Carry 3.6 W out through the belly of a small quadcopter, from a 10 x 10 mm video chip at the centre and a 4 x 4 mm amplifier at x -9. Heights are in mm from the belly: the chip's face is at z 3.9, the amplifier's at 4.1, and a soft pad 22 x 10 x 1.5 lies between them and this part. The floor, with its top at z 1.2, has a cross-shaped opening 26.8 tip to tip, and four posts 5.8 across, ending at z 3.6, stand at (±18, 0) and (0, ±18). The circuit board lies above at z 5, with M1.6 screws through all of it at the posts and 1.5 mm locating holes at (0, ±14.7). In a 2 m fall of the 104 g aircraft, a blow on the belly must not reach the chips; 50,000 a year, cooled by air in flight.

If this part simply lay in the floor, a stone under the belly would push it into the chips. Four ears therefore reach over the posts and fill the 1.4 mm up to the board. The screws clamp them there, and a blow goes past the chips into the stand-offs above the board.

A380 aluminium is die-cast because ears, flange, pins and grooves then come in one shot. The pedestal is milled flat afterwards at z 2.75. That leaves 1.15 mm for the pad under the chip and 1.35 mm under the amplifier, so it is squeezed by 23% and 10%. The screw holes are drilled.

The cross fills the opening with 0.2 mm of clearance and ends 0.1 mm inside the belly. Its flange runs 0.1 mm above the floor, so only the ears bear. Nine grooves 0.5 mm deep add some surface to the air. Two 1.4 mm pins locate the board.

Cooling is the weak spot. The belly face and the groove walls make 5.7 cm². At 10 m/s they shed about 75 W/m²K, so 3.6 W hold the part some 84 K above the air, and more in a hover, where less air passes the belly. With the rotors at rest its 4 g gain nearly 1 K a second: the chips overheat within minutes from cold, within half a minute after a flight, and the belly burns fingers. The video board's designer is therefore asked for a thermistor, 1 x 0.5 mm and 0.5 mm high, under the board at (-9, 3) beside the amplifier, by which the board's software switches both chips off at 100 °C whenever the rotors are at rest. It hangs 0.25 mm clear of the pad. The cut-off still leaves the belly hot enough to burn, so the grooves stop at y 6, and on the flat ahead of them a laser marks the hot-surface sign, ISO 7010 W017, 6 mm high. Before the aircraft is sold, the board must have this thermistor and cut-off, and the chips' temperatures must be measured in flight, hovering included, at full power.

The model, in CadQuery:

```python
"""Heat sink. The stack screws clamp its ears between the posts and the video board, so a blow on the belly passes the chips by."""

import cadquery as cq

SIDES = (1, -1)
FLOOR = 1.2
POST_AT = 18  # 25.5 mm square board pattern, turned 45 degrees
POSTS = [(POST_AT, 0), (0, POST_AT), (-POST_AT, 0), (0, -POST_AT)]
POST_TOP = 3.6
SINK_REACH, SINK_END, SINK_FLANGE, SINK_UNDER, SINK_BACK = 13.2, 3.8, 0.8, FLOOR + 0.1, FLOOR + 1.1
SINK_EAR_W, SINK_EAR_T, RISER_FROM, RISER_TO = 5.2, 1.4, 12.4, 14.9  # the sink's ears lie on the posts
SINK_PIN_D, SINK_PINS = 1.4, [(0, side * 14.7) for side in SIDES]  # they locate the video board
STACK_CLEAR = 2
VIDEO_Z = POST_TOP + SINK_EAR_T
CHIP_W = 10
SINK_TOP = 2.75
PAD_W = 22


def rounded_box(width, height, r):
    return cq.Sketch().rect(width, height).vertices().fillet(r)


def turned(corners):
    """A profile (r, z) revolved about z."""
    return cq.Workplane("XZ").polyline(corners).close().revolve(360, (0, 0), (0, 1))


def sink_plan(grow=0):
    """The heat sink's outline: a cross with hollow flanks."""
    reach, end, flank = SINK_REACH + grow, SINK_END + grow * 0.4, 7.6 + grow * 0.7
    quarter = [(reach, end), (flank, flank), (end, reach)]
    half = quarter + [(-x, y) for x, y in reversed(quarter)]
    corners = half + [(-x, -y) for x, y in half]
    return (
        cq.Sketch()
        .polygon([*corners, corners[0]])
        .vertices("not(<X or >X or <Y or >Y)")
        .fillet(12)
        .reset()
        .vertices("<X or >X or <Y or >Y")
        .fillet(1.2 + grow)
    )


def sink_ear():
    """One of the sink's four ears, carried down to its flange"""
    half = SINK_EAR_W / 2 + 0.2
    tip = POST_AT + half
    plan = (
        cq.Sketch()
        .rect(tip - RISER_FROM, 2 * half)
        .vertices("<X")
        .fillet(0.8)
        .reset()
        .vertices(">X")
        .fillet(2.4)
    )
    return (
        cq.Workplane("XY", origin=((RISER_FROM + tip) / 2, 0, SINK_UNDER))
        .placeSketch(plan)
        .extrude(VIDEO_Z - SINK_UNDER, taper=3)
    )


under_ear = (
    cq.Workplane("XZ")
    .polyline([(RISER_TO - 0.3, SINK_UNDER - 0.1), (25, SINK_UNDER - 0.1), (25, POST_TOP), (RISER_TO, POST_TOP)])
    .close()
    .extrude(5, both=True)
    .edges("|Y and >Z")
    .edges("<X")
    .fillet(0.6)
)
ear = sink_ear().cut(under_ear)

sink = (
    cq.Workplane(cq.Plane((0, 0, SINK_UNDER), (1, 0, 0), (0, 0, -1)))
    .placeSketch(sink_plan())
    .extrude(SINK_UNDER - 0.1, taper=3)
)
for k in range(len(POSTS)):
    sink = sink.union(ear.rotate((0, 0, 0), (0, 0, 1), 90 * k))

# flange
sink = sink.union(
    cq.Workplane("XY", origin=(0, 0, SINK_UNDER))
    .placeSketch(sink_plan(SINK_FLANGE))
    .extrude(SINK_BACK - SINK_UNDER, taper=3)
)

# pedestal
sink = sink.union(
    cq.Workplane("XY", origin=(0, 0, SINK_BACK))
    .placeSketch(rounded_box(PAD_W + 0.6, CHIP_W + 0.6, 1.5))
    .extrude(SINK_TOP - SINK_BACK, taper=5)
)

pin = turned([
    (0, VIDEO_Z),
    (SINK_PIN_D / 2, VIDEO_Z),
    (SINK_PIN_D / 2 - 0.04, VIDEO_Z + 0.6),
    (SINK_PIN_D / 2 - 0.3, VIDEO_Z + 0.9),
    (0, VIDEO_Z + 0.9),
])
for x, y in SINK_PINS:
    sink = sink.union(pin.translate((x, y, 0)))

# a cored lead-in for the screw; the rest of the hole is drilled
screw_hole = turned([
    (0, POST_TOP),
    (STACK_CLEAR / 2 + 0.3, POST_TOP),
    (STACK_CLEAR / 2, POST_TOP + 0.3),
    (STACK_CLEAR / 2, VIDEO_Z),
    (0, VIDEO_Z),
])
for x, y in POSTS:
    sink = sink.cut(screw_hole.translate((x, y, 0)))

# grooves; the flat ahead of y 6 takes the laser-marked hot-surface sign
for x, reach in ((0, 11), (3, 10), (6, 6.8), (9, 4.2), (11.6, 2.4)):
    front = min(reach, 6)
    sink = sink.cut(
        cq.Workplane("XY", origin=(0, 0, 0.1))
        .pushPoints([(at, (front - reach) / 2) for at in {x, -x}])
        .placeSketch(rounded_box(1.1, front + reach, 0.5))
        .extrude(0.5, taper=10)
    )

result = sink
```
